A 25 kg rack unit is carried by two front handles. Behind each front flange of its 1.5 mm sheet case, a part must take the handle's screws and tie the front panel to the same corner. The datum is the case's outer side face, at half the panel's height.
- Two M4 handle screws, 6.5 mm in from the side face, 53 mm above and below the middle. They reach 8.5 mm behind the flange.
- Two M4 panel studs, 20 mm in, 45 mm above and below. They leave room for up to 8 mm of material under their nuts.
- The flange is flat from 2.5 to 28 mm in. Free height: 58 mm above and 62 mm below the middle.
- Worst load: the full weight on one handle, doubled for a jerk, so 245 N on each screw.
- 1,600 a year, dry indoor air.

The sheet is too thin for a good thread, so the thread goes into a bar. Flat steel of 25 x 6 mm is a stock section that fills the flat part of the flange. It only has to be sawn to 115 mm, drilled, tapped and zinc plated.

At 6 mm thick, it gives an M4 screw a thread 1.5 diameters long, and the screws pass right through. The two tapped holes lie 4 mm from the long edge, because the handle sits close to the side of the case.

The panel's studs pass through plain holes of 4.8 mm, whose play takes up the tolerance between panel, flange and bar. With both pairs in one bar, a knock on the handle goes into flange and panel together. All holes are drilled through from one face. Turned half round, the same bar fits the other side.

The model, in FreeCAD:

```python
"""Corner bar. Clamps the front flange against the front panel and the rack ear under the handle, and so leads a knock on the handle into both.

The origin is the middle of the face that lies on the flange, 15 mm in from the case's side face, at half the panel's height.
+X points out to that side face, +Z back into the case. HANDLE_X and CORNER_X count from the middle of the case, which is W wide.
"""

import FreeCAD as App
import Part
from FreeCAD import Vector

W = 440
T, R = 1.5, 1  # sheet and inside bend radius
BEND = R + T
HANDLE_X = 213.5
HANDLE_PITCH = 106
BAR_W, BAR_T, BAR_L, CORNER_X, CORNER_PITCH = 25, 6, 115, 200, 90
BAR_X = W / 2 - BEND - BAR_W / 2
STUD_HOLE = 4.8
BAR_TAPS = [(HANDLE_X - BAR_X, s * HANDLE_PITCH / 2) for s in (-1, 1)]
BAR_HOLES = [(CORNER_X - BAR_X, s * CORNER_PITCH / 2) for s in (-1, 1)]

bar = Part.makeBox(BAR_W, BAR_L, BAR_T, Vector(-BAR_W / 2, -BAR_L / 2, 0))
for d, points in ((4, BAR_TAPS), (STUD_HOLE, BAR_HOLES)):
    for x, y in points:
        bar = bar.cut(Part.makeCylinder(d / 2, BAR_T + 2, Vector(x, y, -1)))

result = bar
Part.show(result)
```
